Datum: piston pin axis; +x points to the exhaust.
- Runs in a nickel-plated brass liner with 16.7 mm stroke. At top centre the bore is 16.30 mm at 6.2 mm above the pin, and it widens downward.
- At top centre the combustion face is 7.95 mm above the pin; leave 0.35-0.6 mm. The exhaust port then reaches 9.25 mm below the pin and must stay covered.
- At bottom centre the crank axis is 20.65 mm below the pin. The web, 26 mm across, lies at x below -2.2. The rear cover begins 10.4 mm below the pin.
- Pin 3.98 x 13.6 mm along x, with spring clips of 0.35 mm wire.
- The rod is 4 mm wide with an 8.2 mm eye, and swings 16.7 degrees. For assembly it must slide at least 2.2 mm toward +x.
- Gas load 1.3 kN; 42,000 rpm. 4,000 a year.

At 42,000 rpm each gram costs about 208 N, so the piston is aluminium and hollow: A380, turned, milled, reamed, ground and graded to its liner. A380 grows about as much as brass, so the fit does not free itself when hot.

The crown stands 7.5 mm above the pin, for a 0.45 mm gap, and is 2.5 mm thick. It tapers to 16.26 mm, because it runs hottest. A shallow groove lies below it.

The skirt reaches 10 mm down and overlaps the exhaust port by 0.75 mm. On the -x side it is cut back to 6.8 mm, since a full skirt would strike the web. Below the bosses its wall is 0.9 mm.

The rod's slot is 6.8 mm wide and offset 1 mm toward +x, which gives 2.4 mm of slide. That leaves a short boss on that side, so the bosses extend 4 mm below the pin hole. Shear there is about 25 MPa at 1.1 kN of pull. Grooves 0.5 mm wide hold the clips.

The part in CadQuery (millimetres):

```python
"""Piston."""

import cadquery as cq

BORE = 16.3
SMALL_EYE = (4, 5.2, 8.2, 0.1)
PISTON = [(BORE, -10), (BORE, 5.7), (15.8, 5.7), (15.8, 6.2), (BORE, 6.2), (16.26, 7.5)]  # from the pin's axis; tapered at the hot crown
SKIRT_BORE, PISTON_SLOT, SKIRT_CUT = (14.5, -6), (6.8, 13, 2.6, 5), (-1.5, -6.8)  # the bosses reach 4 below the pin's hole
SLOT_X = 1  # the rod slides 2.4 rearward on its pin, so that it comes off the crankpin with the piston on it
CLIP_X = 7.1
CLIP_GROOVE = (4.3, 0.5)

foot, crown = PISTON[0][1], PISTON[-1][1]

piston = (
    cq.Workplane("XZ")
    .polyline([(0, foot)] + [(d / 2, z) for d, z in PISTON] + [(0, crown)])
    .close()
    .revolve(360, (0, 0), (0, 1))
)

skirt_bore = (
    cq.Workplane("XY", origin=(0, 0, foot))
    .circle(SKIRT_BORE[0] / 2)
    .extrude(SKIRT_BORE[1] - foot)
)

length, width, radius, top = PISTON_SLOT
slot = (
    cq.Workplane("XY", origin=(SLOT_X, 0, foot))
    .rect(length, width)
    .extrude(top - foot)
    .edges("|Z")
    .fillet(radius)
)

# clears the crank web
skirt_cut = cq.Workplane("XY", origin=(SKIRT_CUT[0] - 5, 0, SKIRT_CUT[1] - 2.5)).box(10, 20, 5)

pin_hole = cq.Workplane("YZ").circle(SMALL_EYE[0] / 2).extrude(BORE, both=True)

piston = piston.cut(skirt_bore).cut(slot).cut(skirt_cut).cut(pin_hole)

for x in (-CLIP_X, CLIP_X):
    groove = (
        cq.Workplane("YZ", origin=(x, 0, 0))
        .circle(CLIP_GROOVE[0] / 2)
        .extrude(CLIP_GROOVE[1] / 2, both=True)
    )
    piston = piston.cut(groove)

result = piston
```
